Design the cover for the left front flank of a tracked mower, between its front post and the open engine bay. Heights are from the ground, and distances ahead of the machine's middle.

It lies flat on the hood's flanges, along the frame, and takes five M6 screws: 205, 383 and 540 ahead at heights 634, 608 and 584, and on the post 583.5 ahead at 357 and 555. The roof rail above falls forward at 8.5 degrees. The engine bay begins 168 ahead and must stay open behind that.

The side rail's top, at 310, can't take a screw; it has an upright peg, 4 x 24 and 9 high, 286 ahead and 11 inboard of the panel's inner face. Use it for the lower rear corner, which people knock and pull.

Engine air needs at least 75 cm² of opening, none of it wider than 12 mm. Rain and clippings. 300 a year.

A flat cover of this size at 300 a year suits laser-cut and folded sheet; I take 1.5 mm DC01, powder coated. The outline follows the post and the falling rail, with 6.6 mm holes for the five screws.

The rear edge has no frame behind it, so a 12 mm flange folded inward stiffens it. Below the flange the corner is cut off at 45 degrees.

At the bottom a 44 mm long tab folds inward. Its 6 x 28 slot drops over the peg with 1 mm of play on each flank and 2 mm at each end. The peg stands 5 mm above the tab, so the corner can't be pulled outward, yet lifting the panel 7 mm frees it once the screws are out.

Seven slanted slots, 10 mm wide at 20 mm pitch, fill a 150 mm circle. They open about 86 cm².

The part in FreeCAD (millimetres):

```python
"""Left front panel. Its inner face lies on x = 0, with +x outward; ahead is -y from the machine's middle, and z is the height from the ground."""

import math
import FreeCAD as App
import Part
from FreeCAD import Vector

SKIN, SKIN_R = 1.5, 2  # covers and box: thickness, inside bend radius
PLATE = 4
CLEAR = {3: 3.4, 4: 4.5, 5: 5.5, 6: 6.6, 8: 9, 10: 11, 12: 13, 16: 17}
TUBE = 40
FRAME_Z = 290
FRAME_TOP = FRAME_Z + TUBE / 2
POST = 30
ROOF, ROOF_ANGLE = 680, 8.5  # ridge of the top rails, and their fall each way
FALL = math.tan(math.radians(ROOF_ANGLE))
POST_Y = 583.5
NOSE = POST_Y + POST / 2
POST_FOOT = FRAME_TOP + PLATE
RIDGE = ROOF - POST / 2 / math.cos(math.radians(ROOF_ANGLE))  # of the rails' centre line
HEM_Z = POST_FOOT + 2  # lower edge of hood and panels
FRONT_SCREWS_Y = (-205, -383, -540)
POST_SCREWS_Z = (357, 555)
FRONT_PANEL_Y = -168
PANEL_FLANGE = 12
PANEL_CORNER = 40
VENT_D, VENT_W, VENT_PITCH, VENT_SLOTS, VENT_ANGLE = 150, 10, 20, 7, 48
FRONT_VENT = (-430, 480)
FRONT_TAB_Y = -286
TAB_L = 44
TAB_DEEP = 20
PEG_X = 11
PEG_L = 24
PEG_H = 9
PEG_PLAY = 1


def polar(r, degrees, about=(0, 0)):
    return (about[0] + r * math.cos(math.radians(degrees)), about[1] + r * math.sin(math.radians(degrees)))


def roof(y):
    return ROOF - abs(y) * FALL


def rounded(points, radii):
    """A polygon with a radius at each corner."""
    corners = []
    for i, (point, r) in enumerate(zip(points, radii)):
        if not r:
            corners.append((point, None, point))
            continue
        before = (point - points[i - 1]).normalize()
        after = (points[(i + 1) % len(points)] - point).normalize()
        half = before.getAngle(after) / 2
        inward = (after - before).normalize()
        setback = r * math.tan(half)
        middle = point + inward * (r / math.cos(half) - r)
        corners.append((point - before * setback, middle, point + after * setback))
    edges = []
    for i, (start, middle, stop) in enumerate(corners):
        if middle is not None:
            edges.append(Part.Arc(start, middle, stop).toShape())
        edges.append(Part.LineSegment(stop, corners[(i + 1) % len(corners)][0]).toShape())
    return Part.Face(Part.Wire(edges))


def folded(points, t, r):
    """The section of a sheet t thick, folded square to the inside radius r. The metal lies to the left of the points."""
    a, b, c = points
    before = (b - a).normalize()
    after = (c - b).normalize()
    other = [a + after * t, b + (after - before) * t, c - before * t]
    return rounded([*points, *other[::-1]], [0, r + t, 0, 0, r, 0])


def slot(length, width):
    """A slot along x, centred, by its overall length."""
    r = width / 2
    h = length / 2 - r
    return Part.Face(Part.Wire([
        Part.LineSegment(Vector(-h, -r, 0), Vector(h, -r, 0)).toShape(),
        Part.Arc(Vector(h, -r, 0), Vector(h + r, 0, 0), Vector(h, r, 0)).toShape(),
        Part.LineSegment(Vector(h, r, 0), Vector(-h, r, 0)).toShape(),
        Part.Arc(Vector(-h, r, 0), Vector(-h - r, 0, 0), Vector(-h, -r, 0)).toShape(),
    ]))


def panel_screws(rail_screws):
    """(y, z) of the five screws of a side panel."""
    return [(y, RIDGE - abs(y) * FALL) for y in rail_screws] + [(math.copysign(POST_Y, rail_screws[0]), z) for z in POST_SCREWS_Z]


side = 1
edge = FRONT_PANEL_Y
screws = FRONT_SCREWS_Y
vent = FRONT_VENT
tab_y = FRONT_TAB_Y

end = math.copysign(1, screws[0])
flat = edge + end * (SKIN + SKIN_R)
outline = [
    Vector(end * NOSE, HEM_Z, 0),
    Vector(end * NOSE, roof(NOSE), 0),
    Vector(flat, roof(flat), 0),
    Vector(flat, HEM_Z + PANEL_CORNER, 0),
    Vector(flat + end * PANEL_CORNER, HEM_Z, 0),
]
flange = [Vector(side * SKIN, flat + end * 5, 0), Vector(side * SKIN, edge, 0), Vector(side * (SKIN - PANEL_FLANGE), edge, 0)]
low = HEM_Z - SKIN - SKIN_R
tab = [Vector(-side * TAB_DEEP, low, 0), Vector(side * SKIN, low, 0), Vector(side * SKIN, HEM_Z + 5, 0)]

# The flat sheet is drawn lying down, with y and z as its x and y, then stood up
sheet = rounded(outline, [2, 2, 0, 0, 2]).extrude(Vector(0, 0, SKIN))
holes = [Part.makeCylinder(CLEAR[6] / 2, SKIN + 2, Vector(y, z, -1)) for y, z in panel_screws(screws)]
for k in range(VENT_SLOTS):
    off = (k - (VENT_SLOTS - 1) / 2) * VENT_PITCH
    y, z = polar(off, side * VENT_ANGLE + 90, vent)
    opening = slot(round(math.sqrt(VENT_D**2 - 4 * off**2)), VENT_W).extrude(Vector(0, 0, SKIN + 2))
    opening.Placement = App.Placement(Vector(y, z, -1), App.Rotation(Vector(0, 0, 1), side * VENT_ANGLE))
    holes.append(opening)
sheet = sheet.cut(holes)
sheet.Placement = App.Placement(Vector(0, 0, 0), App.Rotation(Vector(1, 1, 1), 120))

flange_height = round(roof(flat)) - POST - PEG_H - HEM_Z - PANEL_CORNER
flange_solid = folded(flange, SKIN, SKIN_R).extrude(Vector(0, 0, flange_height))
flange_solid.translate(Vector(0, 0, HEM_Z + PANEL_CORNER))

tab_solid = folded(tab, SKIN, SKIN_R).extrude(Vector(0, 0, TAB_L))
tab_solid.Placement = App.Placement(Vector(0, tab_y + TAB_L / 2, 0), App.Rotation(Vector(1, 0, 0), 90))

panel = sheet.fuse([flange_solid, tab_solid]).removeSplitter()

peg_w, peg_l = PLATE + 2 * PEG_PLAY, PEG_L + 4 * PEG_PLAY
peg_hole = rounded([
    Vector(-peg_w / 2, -peg_l / 2, 0),
    Vector(peg_w / 2, -peg_l / 2, 0),
    Vector(peg_w / 2, peg_l / 2, 0),
    Vector(-peg_w / 2, peg_l / 2, 0),
], [1, 1, 1, 1]).extrude(Vector(0, 0, SKIN + 1))
peg_hole.translate(Vector(-side * PEG_X, tab_y, low - 0.5))
panel = panel.cut(peg_hole)

result = panel
Part.show(result)
```
